- Takes the torque of a gear motor out of a sealed box to a plastic pinion in pool water.
- Datum: the gear motor's mounting face; distances run outward along the axis.
- Motor shaft: 8 mm, ends at 20, with a flat 3 mm from the axis that starts at 5. The motor's pilot ends at 2.5.
- Ball bearing 15 x 24 x 5: from 43 to 48.
- Lip seal for a 12 mm shaft: from 48.5 to 55.5, fitted last, from outside.
- Pinion: bore 10.3 mm with a flat 3.65 mm from the axis at its mouth, at 58.3; it narrows to 10.06 and 3.53 mm at its end, at 70.8.
- Room inside the box wall: 21 mm across.
- Torque: 1.5 N m, peak 3 N m, reversing, 110 rpm.
- The motor joint must be tightened from the side.
- 40,000 needed each year.

Every diameter steps down toward the water: 17 mm body, 15 mm bearing seat, 12 mm seal track, 10 mm tip. The seal can then be slipped on last. Its lips pass the tip and flat without touching and climb a short cone to their track.

The shaft is turned from 316 bar, 66 mm long, because the outer end stands in pool water. Bearing seat and seal track are ground. An 8.02 mm bore takes 16 mm of motor shaft, and an M4 set screw 8 mm from the inner end presses on its flat.

The flat leaves a round core of 8.5 mm in the tip. Twisting that with 3 N m gives 16 × 3,000/(π × 8.5³) = 25 MPa, so the steel has plenty in hand. The set screw has less. Its flat point is 2.5 mm across, so the peak can load its edge with 3,000/1.25 = 2,400 N. That joint needs a reversing test.

The 12 mm flat on the tip drives the pinion.

CAD program (CadQuery, mm):

```python
"""Output shaft. Stepped down from bearing seat to seal track to pinion, so that the seal's lips touch no seat and no flat. z = 0 is its inner end, 4 mm out from the gear motor's mounting face; flat and set screw lie toward +x. SHAFT_COLLAR, SHAFT_END and the constants in _X count from a plane 46 mm behind that face."""

import cadquery as cq

BEARING_X = 89
BEARING = (15, 24, 5)
TRACTION_SEAL = (12, 26)
SHAFT_COLLAR, SHAFT_D, SHAFT_TIP_D, SHAFT_CONE_X, SHAFT_FLAT_X, SHAFT_END, SET_SCREW_X = 50, 17, 10, 101.5, 104, 116, 58

seat, track, cone, flat, end = (x - SHAFT_COLLAR for x in (BEARING_X, BEARING_X + BEARING[2], SHAFT_CONE_X, SHAFT_FLAT_X, SHAFT_END))
body, bore, lip, tip = SHAFT_D / 2, BEARING[0] / 2, TRACTION_SEAL[0] / 2, SHAFT_TIP_D / 2

shaft = (
    cq.Workplane("XZ")
    .polyline([(4.5, 0), (body - 0.5, 0), (body, 0.5), (body, seat), (bore, seat), (bore, track - 0.5), (bore - 0.5, track), (lip, track), (lip, cone), (tip, flat), (tip, end - 2), (4.3, end), (0, end),
               (0, 20.3), (3.9, 18), (3.9, 17), (4.01, 17), (4.01, 0.5)])
    .close()
    .revolve(360, (0, 0), (0, 1))
)
shaft = shaft.cut(cq.Workplane("XY", origin=(3.5, -6, flat)).box(2.5, 12, end + 1 - flat, centered=False))
shaft = shaft.cut(cq.Workplane("YZ", origin=(0, 0, SET_SCREW_X - SHAFT_COLLAR)).circle(2).extrude(body + 1))

result = shaft
```
